We need one contact spring that serves all three keys of a wet-handed party game, so 300,000 pieces a year. It sits on a circuit board, closes a printed contact comb when its key is pressed, and lifts the key again.

Heights are from the board's face. The key's stem, up to 4.4 mm across, rests at 4.4 mm and should be lightly sprung there. The contact should close after about 0.6 mm of key travel; two keys go on to 1.6 mm and one to 1.2 mm before they land on the board themselves, so the spring never carries the full thumb. A bought carbon pill, 2.8 mm across and 0.5 mm thick, does the switching. The boards are 1.2 and 1.6 mm thick, with two 1.4 mm holes 7.6 mm apart, centred on the comb. One key has legs on both sides of the spring, 10.2 mm apart. No tools or glue on the line.

Spring, pill holder and fastening can be one piece if it is rubber, so I press it in silicone straight on to the carbon pill.

The dome is 4.6 mm high, which puts 0.2 mm of preload on a stem at 4.4 mm and stops the key rattling. The pill hangs 0.8 mm over the board, so it closes after 0.6 mm of key travel. A conical web about 0.6 mm thick does the springing. Past contact, the solid rubber between stem and pill squeezes and gives the remaining travel.

The base is 9.6 mm across and passes between the legs. Two pegs, 1.5 mm thick, press into the 1.4 mm holes. At 2.2 mm long they come through both boards. A groove 1 mm wide and 0.3 mm high across the underside lets air out; without it the dome would act as a suction cup.

CAD program (FreeCAD, mm):

```python
"""Key dome. The spring of a button; it is moulded on to the carbon pill that closes the contact."""

import FreeCAD as App
import Part
from FreeCAD import Vector

BOTH = (-1, 1)
DOME_D = 9.6
DOME_H = 4.6
DOME_VENT = (1, 0.3)
PILL_D, PILL_T, PILL_GAP = 2.8, 0.5, 0.8
DOME_PEG_PITCH, DOME_PEG_D, DOME_PEG_L = 7.6, 1.5, 2.2
STEM_D = 4.4

profile = [(0, PILL_GAP + PILL_T), (PILL_D / 2, PILL_GAP + PILL_T), (PILL_D / 2, 2.2), (2.3, 2.2), (2.9, 1), (2.9, 0), (DOME_D / 2, 0), (DOME_D / 2, 1), (3.55, 1), (2.75, 2.6),
           (STEM_D / 2, 2.9), (STEM_D / 2, DOME_H), (0, DOME_H)]
points = [Vector(x, 0, z) for x, z in profile]
dome = Part.Face(Part.makePolygon(points + points[:1])).revolve(Vector(0, 0, 0), Vector(0, 0, 1), 360)

vent_w, vent_h = DOME_VENT
vent = Part.makeBox(DOME_D + 1, vent_w, vent_h, Vector(-(DOME_D + 1) / 2, -vent_w / 2, 0))
dome = dome.cut(vent)  # lets the air out

pegs = [Part.makeCylinder(DOME_PEG_D / 2, DOME_PEG_L, Vector(0, s * DOME_PEG_PITCH / 2, -DOME_PEG_L)) for s in BOTH]
dome = dome.multiFuse(pegs).removeSplitter()

result = dome
Part.show(result)
```
